The back of a prosthetic hand needs a cover over its electronics that looks like a hand and survives sweat, rain and knocks, 1,000 times a year. Measured from the centre of the wrist ring's top (x toward the little finger, y toward the palm, z toward the fingertips), the frame takes 2.2 mm screws from the palm side at x/z −20.4/88, 0.8/87 and 21.8/84.5, with seats at y −11, and at −11/13 and 19.5/14.5, with seats at y −12; a palm shell meets the cover at y −1, and knuckles lie at z 92 to 98. A circuit board from z 30 to 78 carries parts out to y −17.4 and a switch to −19.1 under a 14 by 20 mm oval button at x 0.5, z 69, whose 17.6 by 23.6 mm flange lies behind a foam seal. A 1.3 mm silicone glove overlaps the lower part and has three snap beads, 2 mm wide, along each side at y −8, from z 20 to 60 on the index finger's side and to 53 on the little finger's.

A thin, curved shell with screw bosses and a good surface suits injection moulding, and PC-ABS is tough enough for knocks. The mould opens toward the back of the hand.

The wall is 1.8 mm near the knuckles and 2.7 mm where the lower back shows. Under the glove the outside steps in by the glove's 1.3 mm, so both surfaces end flush, and the wall there is 1.4 mm.

Five bosses, 4.6 mm across, reach down to the frame. Their 1.8 mm holes are at least 5 mm deep, and the screws form their own threads from the palm side, so none shows on the back. In the two lower bosses, 5 mm would stop short of the wall; the plastic there would be 6.1 and 4.4 mm thick and leave sink marks on the visible back. These holes are therefore 8 mm deep at x −11 and 6.5 mm at x 19.5, which leaves about 3 mm.

- The upper edge is scalloped to follow the knuckles, and slopes so that the mould can shut on it.
- A raised rim surrounds the button's window. A flat seat behind it holds the button's flange.
- Three slots in each side take the glove's beads; slides in the mould form them.
- Four low ridges run from the knuckles like tendons.

The part in FreeCAD (millimetres):

```python
"""Back cover."""

import math

import FreeCAD as App
import Part
from FreeCAD import Vector

X, Y = Vector(1, 0, 0), Vector(0, 1, 0)


def polar(r, angle):
    return r * math.cos(math.radians(angle)), r * math.sin(math.radians(angle))


FINGERS = {"index": (-31, 95.5, -2, 32, 44), "middle": (-10, 98, 0, 37, 44), "ring": (12, 93.5, 2.5, 32, 44), "little": (32.8, 92.5, 5, 26, 30)}
PALM_ROWS = [(0.4, -24, 24, -24, 24, 2, 2), (4, -25.5, 25, -23.8, 23, 2.1, 2.1), (9, -30.5, 29, -23.6, 21, 2.4, 2.4), (15, -34.5, 33.5, -23.4, 19, 2.8, 2.9),
             (22, -37.5, 36.5, -23.1, 17.5, 3.1, 3.3), (40, -40, 39.5, -22.4, 15.5, 3.4, 3.9), (60, -41, 41.5, -21.6, 14.3, 3.7, 4.4),
             (78, -41, 42, -20.6, 13.6, 4, 4.4), (88, -40.8, 42, -19.2, 13, 4.3, 4.4), (95, -40.5, 41.5, -17, 13, 4.4, 4.4), (102, -40, 41, -14.8, 13, 4.4, 4.4)]
PALM_MID, GLOVE_T, CASING_BOTTOM = -1, 1.3, 3
CASING_WALL = [(62, 2.7), (72, 1.8)]  # inside face below the skin, under and above the glove
VALLEY, VALLEY_Z, KNUCKLE_PITCH = 1.7, (66, 92), 21.3
COVER_EDGE = [(-46, 87), (-40, 92.5), (-32, 96.3), (-21, 93.8), (-10, 99), (1, 95), (12, 97.3), (23, 90.7), (33, 91.8), (41, 87), (47, 82)]
EDGE_DRAFT = [(PALM_MID, 0.5), (-27, -1.5)]  # y and lift: the mould shuts off on this edge at 4 degrees
COVER_LIP_Y = -11.1
COVER_LIP_T = 1.4
PANEL = [(-22, 25, 13), (21.2, 25, 13), (37.6, 46, 0), (45.6, 52.5, -7), (60, 60, 0), (60, 110, 0), (-60, 110, 0), (-60, 66, 0), (-45.6, 59, -7), (-37.8, 46, 0)]
TENDONS, TENDON_AIM = [(9, 1.1, -22, 8, 46), (3.8, 0.9, -4, 13, 36)], (0, -170)
BEAD_W = 2
BEAD_GAP = 3
COVER_BEADS = [(X, (-50, -8, 20), (-50, -8, 60), 3), (-X, (50, -8, 20), (50, -8, 53), 3)]  # way in, from, to, and count
BUTTON_AT, BUTTON, BUTTON_RIM, BUTTON_Y = (0.5, 69), (14, 20), (19, 26), -22.8
BUTTON_SEAT_Y = -20.9
PLATE_Y = (-12, -9.4)
COVER_SCREWS = [(-20.4, 88, 1), (0.8, 87, 1), (21.8, 84.5, 1), (-11, 13, 0), (19.5, 14.5, 0)]  # x, z, and how far the boss stands in the frame's plate
COVER_BOSS_R, COVER_HOLES = 2.3, (5, 5, 5, 8, 6.5)  # depths: the lower two run on to the wall, against sink marks


def belt(*wheels):
    """An outline drawn anticlockwise round circles (u, v, r); r = 0 is a corner, r < 0 a hollow."""
    pairs = list(zip(wheels, wheels[1:] + wheels[:1]))
    ways = [math.degrees(math.atan2(b[1] - a[1], b[0] - a[0]) - math.acos((a[2] - b[2]) / math.dist(a[:2], b[:2]))) for a, b in pairs]
    on = lambda w, way: Vector(w[0], w[1], 0) + Vector(*polar(w[2], way), 0)
    edges = []
    for k, (a, b) in enumerate(pairs):
        turn = (ways[k] - ways[k - 1]) % 360 - 360 * (a[2] < 0)
        if a[2] and 1e-6 < abs(turn) < 360 - 1e-6:
            edges.append(Part.Arc(on(a, ways[k - 1]), on(a, ways[k - 1] + turn / 2), on(a, ways[k])).toShape())
        edges.append(Part.makeLine(on(a, ways[k]), on(b, ways[k])))
    return Part.Wire(edges)


def oval(u, v, w, h):
    """An upright ellipse, taller than wide."""
    return Part.Wire(Part.Ellipse(Vector(u, v + h / 2, 0), Vector(u - w / 2, v, 0), Vector(u, v, 0)).toShape())


def under(curve, floor, lift=0):
    """What lies between a smooth curve through (u, v) and the level floor."""
    top = [Vector(u, v + lift, 0) for u, v in curve]
    corners = [top[-1], Vector(top[-1].x, floor, 0), Vector(top[0].x, floor, 0), top[0]]
    spline = Part.BSplineCurve()
    spline.interpolate(top)
    return Part.Wire([spline.toShape(), *(Part.makeLine(a, b) for a, b in zip(corners, corners[1:]))])


def drafted(near, y0, far, y1):
    """A wall along y from one outline to another."""
    upright = App.Rotation(X, 90)
    return Part.makeLoft([wire.transformed(App.Placement(Vector(0, y, 0), upright).toMatrix()) for wire, y in ((near, y0), (far, y1))], True, True)


def even(rows, count):
    """Rows at even steps, on curves that pass through the given ones and never overshoot them."""
    steps = [math.hypot(b[0] - a[0], max(abs(v - u) for u, v in zip(a[1:5], b[1:5]))) for a, b in zip(rows, rows[1:])]
    rates = [[(v - u) / h for u, v in zip(a, b)] for a, b, h in zip(rows, rows[1:], steps)]
    slopes = [rates[0], *([2 * p * q / (p + q) if p * q > 0 else 0 for p, q in zip(a, b)] for a, b in zip(rates, rates[1:])), rates[-1]]
    out = []
    for i in range(count):
        s, k = i * sum(steps) / (count - 1), 0
        while k < len(steps) - 1 and s > steps[k]:
            s, k = s - steps[k], k + 1
        t, h = s / steps[k], steps[k]
        out.append([(1 + 2 * t) * (1 - t) ** 2 * a + t * (1 - t) ** 2 * h * p + t * t * (3 - 2 * t) * b + t * t * (t - 1) * h * q
                    for a, b, p, q in zip(rows[k], rows[k + 1], slopes[k], slopes[k + 1])])
    return out


def section(z, x0, x1, y0, y1, back, front, mid, count, relief, seam=90):
    """A closed outline at height z. back, front: 2 is an ellipse, 4 nearly square; mid: its widest line."""
    points = []
    for k in range(count):
        c, s = polar(1, seam + 360 * (k + 0.5) / count)
        n = front if s > 0 else back
        r = (abs(c) ** n + abs(s) ** n) ** (-1 / n)
        x, y = (x0 + x1) / 2 + (x1 - x0) / 2 * r * c, mid + r * s * (y1 - mid if s > 0 else mid - y0)
        points.append(Vector(x, y + (relief(x, z) * (r * s) ** 2 if s < 0 else 0), z))
    spline = Part.BSplineCurve()
    spline.interpolate(Points=points, PeriodicFlag=True, Parameters=[float(k) for k in range(count + 1)])
    return Part.Wire(spline.toShape())


def ramp(z, low, high):
    t = min(max((z - low) / (high - low), 0), 1)
    return t * t * (3 - 2 * t)


def blend(z, low, high):
    """A size that passes smoothly from one (z, size) to another."""
    return low[1] + (high[1] - low[1]) * ramp(z, low[0], high[0])


def inset_rows(rows, inset, past=0):
    """The rows of a face that lies inset below a skin, and runs past its ends."""
    out = []
    for k, row in enumerate(rows):
        a, b = rows[max(k - 1, 0)], rows[min(k + 1, len(rows) - 1)]
        t = inset(row[0]) if callable(inset) else inset
        out.append([row[0] + past * ((k == len(rows) - 1) - (k == 0)),
                    *(row[i] + t * math.hypot(1, (b[i] - a[i]) / (b[0] - a[0])) * (1 if i % 2 else -1) for i in range(1, 5)), *row[5:]])
    return out


def valleys(x, z):
    """The hollows between the knuckles."""
    return VALLEY * ramp(z, *VALLEY_Z) * (1 - math.cos(2 * math.pi * (x - FINGERS["middle"][0]) / KNUCKLE_PITCH)) / 2


def tendons(x, z):
    """The back of the hand: its hollows, and the ridges between them."""
    rise, (aim_x, aim_z) = 0, TENDON_AIM
    for root, top, *_ in FINGERS.values():
        off = abs(x - root - (aim_x - root) * (top - z) / (top - aim_z))
        for half, height, start, peak, end in TENDONS:
            rise += height * (1 - ramp(off, 0, half)) * ramp(top - z, start, peak) * (1 - ramp(top - z, peak, end))
    return valleys(x, z) - rise


def casing_wall(z):
    return blend(z, *CASING_WALL)


def palm_skin(inset=0, past=0, relief=valleys, points=52):
    """The palm's outside, or a face that lies inset below it and runs past its ends."""
    rows = inset_rows(even(PALM_ROWS, 23), inset, past)
    return Part.makeLoft([section(*row, PALM_MID, points, relief) for row in rows], True, False, False, 8)


def bead_runs(runs, profile, past=0):
    """Lofts a profile (across, inward) along the casing's face, in lengths with a bridge between them."""
    skin = palm_skin(GLOVE_T)
    solids = []
    for way, start, end, count in runs:
        run = Vector(*end) - Vector(*start)
        ahead, pitch = Vector(run).normalize(), (run.Length + BEAD_GAP) / count
        side = way.cross(ahead)
        for k in range(count):
            wires = []
            for i in range(4):
                sight = Vector(*start) + ahead * (k * pitch - past + (pitch - BEAD_GAP + 2 * past) * i / 3)
                inside = Part.makeLine(sight, sight + way * 50).common(skin)
                spot = min((v.Point for v in inside.Vertexes), key=lambda p: (p - sight).Length)
                corners = [spot + side * across + way * inward for across, inward in profile]
                wires.append(Part.makePolygon(corners + corners[:1]))
            solids.append(Part.makeLoft(wires, True, False, False, 8))
    return solids


def bead_slots(runs):
    neck, deep = BEAD_W / 2, CASING_WALL[0][1]
    return bead_runs(runs, [(-neck - 0.1, -0.5), (neck + 0.1, -0.5), (neck, deep), (-neck, deep)], 0.2)


def panel_region():
    """Where the back cover stands flush with the glove."""
    outline = lambda f: belt(*[(f * x, 90 + f * (z - 90), f * r) for x, z, r in PANEL])
    return drafted(outline(1.01), PALM_MID, outline(0.99), -40)


def back_half(floor):
    """The room behind the palm's widest line, above the drafted floor."""
    far = EDGE_DRAFT[1][0]
    corners = [Vector(-50, y, z) for y, z in ((PALM_MID, floor), (far, floor + 0.7), (far, 101), (PALM_MID, 101), (PALM_MID, floor))]
    return Part.Face(Part.makePolygon(corners)).extrude(X * 100)


def over_knuckles():
    """What lies past the cover's upper edge; it starts a little in front of the cover, on the same draft."""
    (near, high), (far, low) = EDGE_DRAFT
    return drafted(under(COVER_EDGE, 110, high + 0.1), near + 1.3, under(COVER_EDGE, 110, low), far)


def cover_outside():
    (bx, bz), (w, h) = BUTTON_AT, BUTTON_RIM
    panel = palm_skin(relief=tendons, points=132).common(panel_region())
    casing = palm_skin(GLOVE_T).common(back_half(CASING_BOTTOM))
    outside = panel.fuse(casing).removeSplitter()
    outside = outside.cut(over_knuckles())
    rim = drafted(oval(bx, bz, w - 1.4, h - 1.4), BUTTON_Y, oval(bx, bz, w + 5, h + 5), BUTTON_Y + 4.5)
    return outside.fuse(rim).removeSplitter()


def cover_room():
    (bx, bz), (w, h) = BUTTON_AT, BUTTON
    room = palm_skin(casing_wall, 0.3, tendons, 100)
    room = room.cut(drafted(under(COVER_EDGE, 110, -COVER_LIP_T), COVER_LIP_Y, under(COVER_EDGE, 110, -COVER_LIP_T - 1.5), -27))
    room = room.fuse(drafted(oval(bx, bz, w + 4.4, h + 4.4), BUTTON_SEAT_Y, oval(bx, bz, w + 4.8, h + 4.8), -16))  # seat of the button's flange
    for (x, z, sunk), deep in zip(COVER_SCREWS, COVER_HOLES):
        face = Vector(x, PLATE_Y[0] + sunk, z)
        room = room.cut(Part.makeCone(COVER_BOSS_R, COVER_BOSS_R + 0.2, 11, face, -Y))
        room = room.fuse(Part.makeCone(0.9, 0.85, deep + 1, face + Y, -Y))
    return room


def button_window():
    (bx, bz), (w, h) = BUTTON_AT, BUTTON
    return drafted(oval(bx, bz, w + 0.4, h + 0.4), -19, oval(bx, bz, w + 0.6, h + 0.6), -25)


cover = cover_outside().cut(cover_room())
for tool in [button_window(), *bead_slots(COVER_BEADS)]:
    cover = cover.cut(tool)

result = cover
Part.show(result)
```
